The nose leg of a foam model aircraft plugs in from below, and this piece receives it. Take the middle of the pocket's mouth as datum, z up.

The leg ends in a U-shaped clip of 1 mm wire, 8 mm wide between centre lines (fore and aft), with its crossbar 9.5 mm above the mouth. One side of the U is sprung outward. The owner should need 5 to 10 N to push it in or pull it out.

Above z = 0 is the body's foam. Its hole for this piece leaves at least 0.7 mm free behind the middle 5 mm of both broad walls, up to z 10.5. Below it a glued foam panel fills the space down to the belly's skin at z −10.3, and the clip has to pass through that panel. The wheel's centre is 49.5 mm below the mouth; a bump there gives 2 N, back and up at 45°. Both foams crush easily. 50,000 a year.

The bump turns the socket with 1.41 N × 49.5 mm = 70 N·mm. A foot 22 × 20 mm, trapped and glued between body and panel, spreads that to about 70 / 1,467 = 0.05 MPa, which light foam bears. Fillets of 0.55 mm strengthen the foot's joints.

Below the foot a collar 9 mm long lines the hole in the panel, so that the wire cannot saw into the foam. It stops just short of the skin.

The pocket is flat, 1.4 mm thick and 9.5 mm wide. Two slits free a tongue in one wall, and its nib gives about 0.35 mm as the crossbar passes: 1.5 × 1.1 × 0.35 / 6.5² = 1.4% strain, at about 3 N. The nib rises at 15° on the way in and 30° on the way out. ABS takes this strain, glues well to foam and is injection-moulded without slides.

The model, in CadQuery:

```python
"""Nose socket."""

import math
import cadquery as cq

DRAFT, FINE_DRAFT = 2, 0.6  # on foam and on plastics
SHUT_DRAFT, SLIM_SHUT_DRAFT = 4, 3  # where the mould's halves shut on each other, and where there is little room for that
WALL = 1.1
WIRE_D = 1
CLIP_WIDTH = 8
CLIP_DEPTH = 9.5
CLIP_PLAY = 0.3
SOCKET_LENGTH = 11.5
POCKET_THICK = 1.4
NOSE_COLLAR = (6.4, 14, 9)
FENCE_WALL = 1.3
NOSE_FOOT = (22, 20)
FOOT_FILLET = 0.55
CATCH_WIDTH = 3.6
CATCH_SLIT = 1
CATCH_Z = (1.8, 9.5)
NIB_WIDTH, NIB_TIP_X, NIB_Z, NIB_RAMPS = 2, 0.05, (8.1, 8.5), (15, 30)  # its nib, ramped for the way in and the way out
POCKET_WIDTH = CLIP_WIDTH + WIRE_D + CLIP_PLAY + 0.16
SOCKET_THICK, SOCKET_WIDTH, CATCH_WINDOW = POCKET_THICK + 2 * WALL, POCKET_WIDTH + 2 * WALL, CATCH_WIDTH + 2 * CATCH_SLIT


def tan(degrees):
    return math.tan(math.radians(degrees))


def about(middle, size):
    return middle - size / 2, middle + size / 2


def block(xs, ys, zs, radius=0, draft=DRAFT):
    """A block or a pocket with draft: full size at the first z, narrowing toward the second."""
    outline = cq.Sketch().rect(abs(xs[1] - xs[0]), abs(ys[1] - ys[0]))
    if radius:
        outline = outline.vertices().fillet(radius)
    return (
        cq.Workplane("XY", origin=(sum(xs) / 2, sum(ys) / 2, zs[0]))
        .placeSketch(outline)
        .extrude(zs[1] - zs[0], taper=draft)
    )


def clip_pocket():
    return block(about(0, POCKET_THICK), about(0, POCKET_WIDTH), (0, CLIP_DEPTH + WIRE_D / 2 + 0.1), draft=FINE_DRAFT)


def nib_window(down_to):
    return block((NIB_TIP_X - 0.26, SOCKET_THICK / 4), about(0, NIB_WIDTH + 0.55), (SOCKET_LENGTH, down_to), draft=SHUT_DRAFT)


def slit_parting():
    """All that lies outside the leaning plane on which the mould's halves shut in the slits."""
    low, high = -1, SOCKET_LENGTH + 1
    x_low, x_high = (POCKET_THICK / 2 - 0.23 + (SOCKET_LENGTH - z) * tan(SLIM_SHUT_DRAFT) for z in (low, high))
    return (
        cq.Workplane("XZ")
        .polyline([(x_low, low), (SOCKET_THICK, low), (SOCKET_THICK, high), (x_high, high)])
        .close()
        .extrude(SOCKET_WIDTH / 2, both=True)
    )


def slit_grooves():
    """The slits' inner part, which runs out to the mouth."""
    left, right = (
        block((0, SOCKET_THICK / 2), about(y, CATCH_SLIT + 0.4), (0, CATCH_Z[1]), draft=FINE_DRAFT)
        for y in about(0, CATCH_WIDTH + CATCH_SLIT)
    )
    return left.union(right).cut(slit_parting())


def clip_socket(*anchors):
    """A flat pocket for a leg's clip; z runs in from the mouth. Two slits free a tongue in one wall, whose nib gives 0.35 as the clip's crossbar passes."""
    wall, (root, tip), lean = POCKET_THICK / 2, CATCH_Z, (SOCKET_LENGTH - CATCH_Z[0]) * tan(FINE_DRAFT)
    slit = [(CATCH_WIDTH / 2 - lean, tip), (CATCH_WIDTH / 2, root), (CATCH_WINDOW / 2, root), (CATCH_WINDOW / 2 + lean, SOCKET_LENGTH)]
    rise_in, rise_out = ((wall - NIB_TIP_X) / tan(ramp) for ramp in NIB_RAMPS)
    slits = (
        cq.Workplane("YZ")
        .polyline(slit + [(-y, z) for y, z in slit[::-1]])
        .close()
        .extrude(SOCKET_THICK / 2 + 0.1)
        .intersect(slit_parting())
    )
    nib = (
        cq.Workplane("XZ")
        .polyline([(wall, NIB_Z[0] - rise_in), (wall, NIB_Z[1] + rise_out), (NIB_TIP_X, NIB_Z[1]), (NIB_TIP_X, NIB_Z[0])])
        .close()
        .extrude(NIB_WIDTH / 2, both=True)
    )
    socket = block(about(0, SOCKET_THICK), about(0, SOCKET_WIDTH), (0, SOCKET_LENGTH), draft=FINE_DRAFT)
    for anchor in anchors:
        socket = socket.union(anchor)
    return (
        socket.cut(clip_pocket())
        .cut(nib_window(tip + 0.1))
        .cut(slit_grooves())
        .cut(block(about(0, POCKET_THICK + 0.6), about(0, POCKET_WIDTH + 0.6), (0, 0.4), draft=45))
        .union(nib)
        .cut(slits)
    )


def collar_bore():
    return block(about(0, NOSE_COLLAR[0] - 2 * FENCE_WALL), about(0, NOSE_COLLAR[1] - 2 * FENCE_WALL), (-NOSE_COLLAR[2], 0), draft=FINE_DRAFT)


def make_nose_socket():
    """Its foot is trapped between airframe and belly panel, and a collar leads the clip through the panel."""
    collar = block(about(0, NOSE_COLLAR[0]), about(0, NOSE_COLLAR[1]), (0, -NOSE_COLLAR[2]), draft=FINE_DRAFT).cut(collar_bore())
    socket = clip_socket(block(about(0, NOSE_FOOT[0]), about(0, NOSE_FOOT[1]), (0, WALL), 2, FINE_DRAFT), collar)
    foot = sorted(socket.faces("|Z").vals(), key=lambda face: face.Area())[-2:]
    return socket.newObject([edge for face in foot for edge in face.innerWires()[0].Edges()]).fillet(FOOT_FILLET)


result = make_nose_socket()
```
